On a thruster's motor shaft a sleeve has to keep the rotor and the rear bearing apart, and hold the bearing's inner ring against the shaft's collar. When the propeller runs astern it pulls on the shaft with up to 85 N, a spring washer adds 25 N, and this sleeve passes both to the bearing.

The shaft is 316 stainless, 7.96 across here. From the rotor's end face to the bearing's face there are 22 mm. The bearing's inner ring is 8 x 11.5. A circlip just before the bearing reaches in to a diameter of 11.8 and stands still while the sleeve turns at 3,700 rpm. The sleeve will be bonded to the shaft. The space is dry but may get damp. Eight are needed a year.

The circlip decides the outside. At 10 mm the sleeve turns with 0.9 mm of air under the circlip's lugs, yet its 0.95 mm wide end still bears on the bearing's inner ring.

The bore is 8.1, which leaves 0.07 mm all round for the adhesive. The 110 N load is small: it makes 4 MPa in the 27 mm² section and 0.2 MPa in the bond.

I use 316, like the shaft, so damp finds no galvanic pair. The sleeve is turned, drilled and parted off, then faced to 22 mm, the one length that matters, as it sets the rotor's place in the stator. It is passivated at the end. The bearing is held against the collar by pushing the sleeve home before the adhesive sets.

The model, in CadQuery:

```python
"""Rotor spacer, drawn in its place in the thruster.

z runs along the shaft from the outer face of the motor can's lid: the rotor ends at z = 80 and the rear bearing begins at z = 102.
"""

import cadquery as cq

REAR_BEARING_Z = 102
STATOR_Z = 46
STATOR_L = 32
MAGNET_OVER = 2
SPACER_BORE = 8.1
SPACER_D = 10
SPACER_Z = STATOR_Z + STATOR_L + MAGNET_OVER

spacer = (
    cq.Workplane("XY", origin=(0, 0, SPACER_Z))
    .circle(SPACER_D / 2)
    .circle(SPACER_BORE / 2)
    .extrude(REAR_BEARING_Z - SPACER_Z)
)

result = spacer
```
